When air fails, a sprung pin must catch a vertical arm. This part hangs the lock cylinder and a proximity switch from the carriage. Datum: the upper of two M5 holes in the carriage's flat side; u points towards the arm, z up.

- The second M5 hole is at z = -20.
- Lock cylinder: M4 holes at u = -0.5, z = -78 and u = -44.5, z = -96. Its face is flush with the carriage's side, and its pin's axis lies 13 mm behind that face.
- The pin carries up to 310 N downward at u = 15, if the arm is driven onto it.
- Switch, on the same face: M3 holes at u = 19.25 and 29.75, z = -49. Its height must be adjustable by 1.5 mm each way.
- The arm's end plate travels down from z = -70, at u above 12: keep clear.
- Stay above z = -106.
- 500 a year.

Carriage, lock and switch all present faces in one plane, so a single flat plate across them is enough. It is laser-cut from S235.

The load does not pass through the plate's middle. With 4 mm of steel the pin's axis lies 15 mm off it, so 310 N bends the plate with 4,650 N mm. The weakest section is at the lower M5 hole, where 34 mm of width remains. That gives 51 MPa, and about 60 with the in-plane load: a quarter of the yield strength.

The outline follows the neighbours. It widens towards the arm to carry the switch, stops at z = -68 above the arm's end plate, then steps back to u = 9.5 and runs out under the lock's second screw. The switch gets two upright slots, 3.4 wide with 3 mm of travel, so its sensing gap can be set at assembly.

CAD program (CadQuery, mm):

```python
"""Lock plate, drawn in the YZ plane with the carriage's side at x = 0.

The brief's datum, the upper M5 hole, lies at y = -65.5, z = -36; u runs along +y.
"""

import cadquery as cq

WEB_Y = 65.5
LOCK_PLATE_T, LOCK_PLATE_SCREWS = 4, [(-WEB_Y, -36), (-WEB_Y, -56)]
LOCK_PLATE = [(-72, -26), (-44, -26), (-30, -62), (-30, -104), (-56, -104), (-56, -138), (-118, -138), (-118, -108), (-72, -70)]
LOCK_SCREWS = [(-66, -114), (-110, -132)]
SENSOR_AT = (-41, -105)
SENSOR_PITCH = 10.5
SENSOR_SET = 3
SENSOR_SCREWS = [(SENSOR_AT[0] + s * SENSOR_PITCH / 2, SENSOR_AT[1] + 20) for s in (-1, 1)]


def flat_plate(points, thickness, holes, radius=3, plane="XY"):
    """A laser-cut plate. holes: (diameter, places)."""
    plate = cq.Workplane(plane).polyline(points).close().extrude(thickness)
    if radius:
        plate = plate.edges(cq.selectors.ParallelDirSelector(plate.plane.zDir)).fillet(radius)
    for d, places in holes:
        plate = plate.pushPoints(places).circle(d / 2).cutBlind(thickness)
    return plate


plate = flat_plate(LOCK_PLATE, LOCK_PLATE_T, [(5.5, LOCK_PLATE_SCREWS), (4.5, LOCK_SCREWS)], plane="YZ")
slots = (
    cq.Workplane("YZ")
    .pushPoints(SENSOR_SCREWS)
    .slot2D(SENSOR_SET + 3.4, 3.4, 90)
    .extrude(LOCK_PLATE_T)
)

result = plate.cut(slots)
```
